- Two of these hold up the nose of a 260 g table robot and slide over smooth table tops in every direction.
- Each hangs from a circuit board 1.6 thick, whose underside is 19.15 mm above the floor.
- The board offers a plated slot, 10.25 by 1.8 mm with round ends. There is 3 mm of free height above the board around the slot.
- Load: 0.33 N downward at rest, and up to 2 N sideways at the floor when the robot is shoved against something.
- Pupils fit it with a soldering iron.
- 6,000 a year.

A plated slot and a soldering iron suggest a piece that can itself be soldered. So the skid is a fin of 1.6 mm FR4 with copper lands on its tab, routed like any circuit board.

The tab is 9 long, which lets its square corners pass the slot's round ends. It is 3.6 high and so stands 2 mm above the board, enough for solder fillets on both faces. Shoulders on either side stop against the board's underside and set the height. Round 1 mm reliefs at the tab's foot keep the router's corner radius from holding them off.

The fin narrows downward to a tip of 3.5 radius, exactly 19.15 below the shoulders, so it slides over small steps that it meets along its own plane. Across that plane the tip as drawn has square edges, which slide on a smooth top but catch on a step and can scratch. Both edges must be broken by 0.3 mm after routing, with wet abrasive paper; higher steps will still stop the fin sideways. A sideways 2 N bends the tab's root with 2 × 19.15 = 38 N mm. Over 9 × 1.6² / 6 = 3.8 mm³ that is 10 MPa, which is little for FR4.

The part in FreeCAD (millimetres):

```python
"""Skid. A fin under a front corner; its shoulders lie on y = 0."""

import math
import FreeCAD as App
import Part
from FreeCAD import Vector

TYRE_D = 65
AXLE_Z = TYRE_D / 2
PCB = 1.6
DECK_GAP = 23.5
BOARD_TOP = AXLE_Z - DECK_GAP / 2
BOARD_Z = BOARD_TOP - PCB
ROUTER_D = 1
WALL_TAB_H = PCB + 2
SKID_TAB = 9
SKID_TAB_H = WALL_TAB_H
SKID_SHOULDERS = (-9, 6.5)
SKID_TIP_R = 3.5
SKID_TIP_U = -5


def polar(r, degrees):
    return Vector(r * math.cos(math.radians(degrees)), r * math.sin(math.radians(degrees)), 0)


def tab(length, height):
    """A tab that stands on y = 0, with lead-in corners."""
    x, c = length / 2, 0.4
    return Part.makePolygon([
        Vector(x, 0, 0),
        Vector(x, height - c, 0),
        Vector(x - c, height, 0),
        Vector(-x + c, height, 0),
        Vector(-x, height - c, 0),
        Vector(-x, 0, 0),
    ])


def relief(x):
    """A router's half round below y = 0, beside the tab."""
    r = ROUTER_D / 2
    return Part.Arc(Vector(x + r, 0, 0), Vector(x, -r, 0), Vector(x - r, 0, 0)).toShape()


inner, outer = SKID_SHOULDERS
tip = Vector(SKID_TIP_U, SKID_TIP_R - BOARD_Z, 0)
heel, toe = tip + polar(SKID_TIP_R, 180), tip + polar(SKID_TIP_R, -30)
relief_x = (SKID_TAB + ROUTER_D) / 2
relief_end = relief_x + ROUTER_D / 2

right = Part.makePolygon([toe, Vector(outer, -3, 0), Vector(outer, 0, 0), Vector(relief_end, 0, 0)])
left = Part.makePolygon([Vector(-relief_end, 0, 0), Vector(inner, 0, 0), heel])
tip_arc = Part.Arc(heel, Vector(tip.x, -BOARD_Z, 0), toe).toShape()
outline = Part.Wire(
    right.Edges
    + [relief(relief_x)]
    + tab(SKID_TAB, SKID_TAB_H).Edges
    + [relief(-relief_x)]
    + left.Edges
    + [tip_arc]
)
skid = Part.Face(outline).extrude(Vector(0, 0, PCB))

result = skid
Part.show(result)
```
